Two of these carry the suction cups of a sheet loader. Lengths are measured along the beam from the turning axis.

- Hangs under a saddle plate, held at -215 and +215 by M12 bolts, each with a steel shoe between the beam's underside and the nut
- Carries four cross tubes with cups below it, on M10 bolts at -1092, -480, +298 and +733; tube centres lie 50 mm under the beam
- At the plus end a lifting mechanism is attached between two plates 40 mm apart, from +766 on; the beam must end by +890
- Worst load: 1.23 kN down at -1092, or 0.92 kN at +1094 through the mechanism
- Tightened joints must stay tight through starts and stops
- Ends closed against dust, and weight kept low, since the whole frame turns
- 240 a year

Bending decides this part: 1.23 kN at 877 mm beyond the saddle is 1.08 kN m. A stock box section 60 × 40 × 4 mm in S355, set upright, fits the 40 mm between the end plates. At the saddle's holes it sees about 165 MPa, and the tip sinks about 4 mm beyond the saddle. The beam is sawn to 1995 mm, from -1145 to +850, so the end plates overlap it by 84 mm.

A bolt through a hollow section crushes it and then works loose. So every bolt gets a steel sleeve inside, and each hole is wide in one wall, to let the sleeve in, and narrow in the other, for it to stand on. At the cross tubes the wide hole is 16.5 mm, in the top, over 11 mm below. At the saddle it is 22.5 mm, in the underside, below 13.5 mm. Sawing and drilling are all the work before the end plates are welded on. After that a bought plastic plug closes each end.

CAD program (FreeCAD, mm):

```python
"""Beam."""

import FreeCAD as App
import Part
from FreeCAD import Vector

BEAM_W = 40
BEAM_H = 60
BEAM_WALL = 4
BEAM_R = 6
BEAM_X = (-1145, 850)
SADDLE_BOLT_X = 215
CUP_X = (-1145, -533, 245, 680)
CUP_OFFSET = 53
TUBE_X = [x + CUP_OFFSET for x in CUP_X]
CLEAR = {3: 3.4, 4: 4.5, 5: 5.5, 6: 6.6, 8: 9, 10: 11, 12: 13.5, 16: 17.5}


def rounded_bar(w, h, r):
    """A bar along the beam, with its long edges rounded."""
    bar = Part.makeBox(BEAM_X[1] - BEAM_X[0], w, h, Vector(BEAM_X[0], -w / 2, -h / 2))
    return bar.makeFillet(r, [e for e in bar.Edges if e.BoundBox.XLength > 1])


def drilled(shape, point, way, d, depth):
    return shape.cut(Part.makeCylinder(d / 2, depth, Vector(*point), Vector(*way)))


BEAM_SLEEVE = {10: 16, 12: 22}
BEAM_HOLES = [(x, 10, 1) for x in TUBE_X] + [(s * SADDLE_BOLT_X, 12, -1) for s in (-1, 1)]  # the cross tubes' sleeves go in from above; the saddle's from below, and stand on the shoes

beam = rounded_bar(BEAM_W, BEAM_H, BEAM_R).cut(
    rounded_bar(BEAM_W - 2 * BEAM_WALL, BEAM_H - 2 * BEAM_WALL, BEAM_R - BEAM_WALL)
)
for x, d, way in BEAM_HOLES:
    beam = drilled(beam, (x, 0, 0), (0, 0, way), BEAM_SLEEVE[d] + 0.5, BEAM_H / 2)
    beam = drilled(beam, (x, 0, 0), (0, 0, -way), CLEAR[d], BEAM_H / 2)

result = beam
Part.show(result)
```
